The motor on a welding robot's elbow needs a cover against spatter and knocks. Datum is the elbow axis, y outward to the left, x forward, z up. The motor is 90 mm square, centred on the axis, and ends at y 154; its sockets reach z 68. The cover stands on the housing's flat face at y 50. Ahead of x 22 that face ends at z 87. M5 tapped holes are at x −82, z 20; x −10, z −76; and x 50, z −66. The first two screws also hold a cable clip each. A feeder tray passes overhead with its underside at z 104, and the cover must stay below it. The motor's wires come in through a notch in the housing, so the cover needs no opening. It comes off for service by hand tools. It has to be self-extinguishing. 1,200 a year.

A deep, closed hood at 1,200 a year pays for one simple mould. I use flame-retardant ABS with a 3 mm wall.

The shape is a plain cup, so the mould opens in one direction with no slides. The sides lean in by about 2° or more toward the crown for release. The parting line is at the rim, and the sprue sits on the crown.

The crown is at y 164, so inside it clears the motor by 7 mm. At the rim the top stands at about z 88, some 16 mm under the tray. I set the height by the housing's face, which ends at z 87 ahead of x 22: there the top wall's outside is at about z 86, so the whole wall stands on the face. A top only 5 mm under the tray would have its inside at z 94 there, and leave spatter a slit 7 mm high and some 40 mm long. The room above the motor takes its plugs and wires, with over 10 mm above the sockets.

Three flat tabs, 16 mm wide, carry the screws outside the cup, where a key reaches them and the cable clips can lie on top. The crown's edge is rounded by 14 mm outside and 11 inside, which keeps the wall even and sheds knocks.

The model, in CadQuery:

```python
"""Elbow cover."""

import math
import cadquery as cq

DRAFT = 1.5
CLEARANCE = {3: 3.4, 4: 4.5, 5: 5.5, 6: 6.6, 8: 9, 10: 11, 12: 13.5, 16: 18}
COVER_WALL = 3


def corner_arcs(corners, inset=0):
    """Start, middle and end of the arc at each corner (u, v, radius) of an outline moved in by inset."""
    points = [cq.Vector(u, v) for u, v, _ in corners]
    arcs = []
    for k, p in enumerate(points):
        a, b = (p - points[k - 1]).normalized(), (points[(k + 1) % len(points)] - p).normalized()
        turn = a.getAngle(b)
        p = p + cq.Vector(-a.y - b.y, a.x + b.x) * (inset / (1 + a.dot(b)))
        r = corners[k][2] - inset
        reach = r * math.tan(turn / 2)
        arcs.append((p - a * reach, p + (b - a).normalized() * (r / math.cos(turn / 2) - r), p + b * reach))
    return arcs


def outline(level, corners, inset=0):
    (start, middle, end), *others = corner_arcs(corners, inset)
    wire = cq.Workplane("XZ", origin=(0, level, 0)).moveTo(start.x, start.y).threePointArc(middle, end)
    for start, middle, end in others:
        wire = wire.lineTo(start.x, start.y).threePointArc(middle, end)
    return wire.close().val()


NECK_LEFT = 50
ELBOW_COVER_SCREWS = [(-82, 20), (-10, -76), (50, -66)]
ELBOW_COVER_END = 164
# The top wall stands on the housing's face, which ends at z 87 ahead of x 22
ELBOW_COVER_SECTIONS = [(y, [(rear, low, 44), (front, low, 44), (front, top - 4, 30), (rear, top, 36)])
                        for y, rear, front, low, top in ((30, -75, 76, -67, 90), (90, -72, 72, -63, 87), (135, -67, 64, -57, 83), (175, -56, 46, -42, 73))]


def elbow_cover_form(inset=0):
    body = cq.Solid.makeLoft([outline(level, corners, inset) for level, corners in ELBOW_COVER_SECTIONS])
    beyond = cq.Workplane("XZ", origin=(0, ELBOW_COVER_END - inset, 0)).rect(400, 400).extrude(-100)
    return cq.Workplane(obj=body).cut(beyond).faces(">Y").edges().fillet(14 - inset)


def elbow_cover_tab(x, z):
    profile = cq.Sketch().push([(-9.5, 0)]).rect(33, 16).reset().vertices().fillet(6).reset()
    plane = cq.Plane(origin=(x, NECK_LEFT, z), xDir=(x, 0, z), normal=(0, 1, 0))
    return cq.Workplane(plane).placeSketch(profile).extrude(COVER_WALL, taper=DRAFT)


def elbow_cover_shell():
    cover = elbow_cover_form().cut(cq.Workplane("XZ", origin=(0, NECK_LEFT, 0)).rect(400, 400).extrude(100))
    for x, z in ELBOW_COVER_SCREWS:
        cover = cover.union(elbow_cover_tab(x, z))
    return cover.cut(elbow_cover_form(COVER_WALL))


screws = (
    cq.Workplane("XZ", origin=(0, NECK_LEFT, 0))
    .pushPoints(ELBOW_COVER_SCREWS)
    .circle(CLEARANCE[5] / 2)
    .extrude(-(COVER_WALL + 1))
)

result = elbow_cover_shell().cut(screws)
```
